A motor pinion turns the hollow shaft of a robot's base joint through this wheel. The shaft has a ground pilot of 52.98 mm and, below it, a flat shoulder of 72 mm with six M4 threads, 8 deep, on a 64 circle. Take that shoulder as height zero.

The pinion has 27 teeth of module 2, unshifted, and stands 105 mm off the shaft's axis, from −1 to 13 mm. The mesh needs 0.14 mm of backlash, and the pinion's thinned teeth give 0.10 of it. A fixed face lies at 13 mm, out to 85 mm diameter, and the chamber round the wheel is 172 mm across.

The wheel carries 14 N m lasting and 41 N m at peak, at 1,030 rpm, in grease. Yearly need: 800.

Centres of 105 mm at module 2 make 105 teeth in all, so the wheel has 78. Its outside is 160 mm, which leaves 6 mm to the chamber wall. The teeth are hobbed 0.04 thin to complete the backlash.

At peak the tooth force is 41 / 0.078 = 530 N, light for a 12 mm face in case-hardened 16MnCr5. The pinion overlaps that face by 1 mm on each side, so small errors of height do not matter.

The fixed face is only 1 mm above the wheel. The six screw heads therefore go into counterbores 7.5 mm wide and 4.5 deep, where a 4 mm head stays below the surface. That leaves 7.5 mm of steel under each head. The bore is ground to 53 after hardening, so that the wheel slides onto the pilot and runs true, and the screws carry the torque by friction.

The part in CadQuery (millimetres):

```python
"""Centre wheel."""

import math
import cadquery as cq


def polar(radius, angle):
    return (radius * math.cos(math.radians(angle)), radius * math.sin(math.radians(angle)))


CLEARANCE = {3: 3.4, 4: 4.5, 5: 5.5, 6: 6.6, 8: 9, 10: 11, 14: 15.5}
LEAD_IN = 0.5
J1_MODULE = 2
WHEEL_TEETH = 78
BACKLASH = 0.02  # each tooth is thinned by this share of its module


def tooth_outline(module, teeth, backlash):
    """Involute teeth of 20 degrees, one of them centred on +x."""
    pitch_r = module * teeth / 2
    base_r, root_r, tip_r = pitch_r * math.cos(math.radians(20)), pitch_r - 1.25 * module, pitch_r + module
    thickness = module * (math.pi / 2 - backlash)

    def involute(r):
        return math.tan(math.acos(base_r / r)) - math.acos(base_r / r)

    def half(r):
        return math.degrees(thickness / (2 * pitch_r) + involute(pitch_r) - involute(max(r, base_r)))

    outline = cq.Workplane("XY")
    for k in range(teeth):
        rising, falling = (
            [polar(r, 360 * k / teeth + side * half(r)) for r in (root_r, pitch_r, tip_r)] for side in (-1, 1)
        )
        outline = outline.lineTo(*rising[0]) if k else outline.moveTo(*rising[0])
        outline = (
            outline.threePointArc(rising[1], rising[2])
            .lineTo(*falling[2])
            .threePointArc(falling[1], falling[0])
        )
    return outline.close()


WHEEL_BORE = 53
WHEEL_FACE = 12

blank = (
    cq.Workplane("XY")
    .circle(J1_MODULE * (WHEEL_TEETH + 2) / 2)
    .circle(WHEEL_BORE / 2)
    .extrude(WHEEL_FACE)
    .edges("%CIRCLE")
    .chamfer(LEAD_IN)
)

wheel = (
    tooth_outline(J1_MODULE, WHEEL_TEETH, BACKLASH)
    .extrude(WHEEL_FACE)
    .intersect(blank)
    .faces(">Z")
    .workplane(origin=(0, 0, WHEEL_FACE))
    .polarArray(64 / 2, 0, 360, 6)
    .cboreHole(CLEARANCE[4], 7.5, 4.5)
)

result = wheel
```
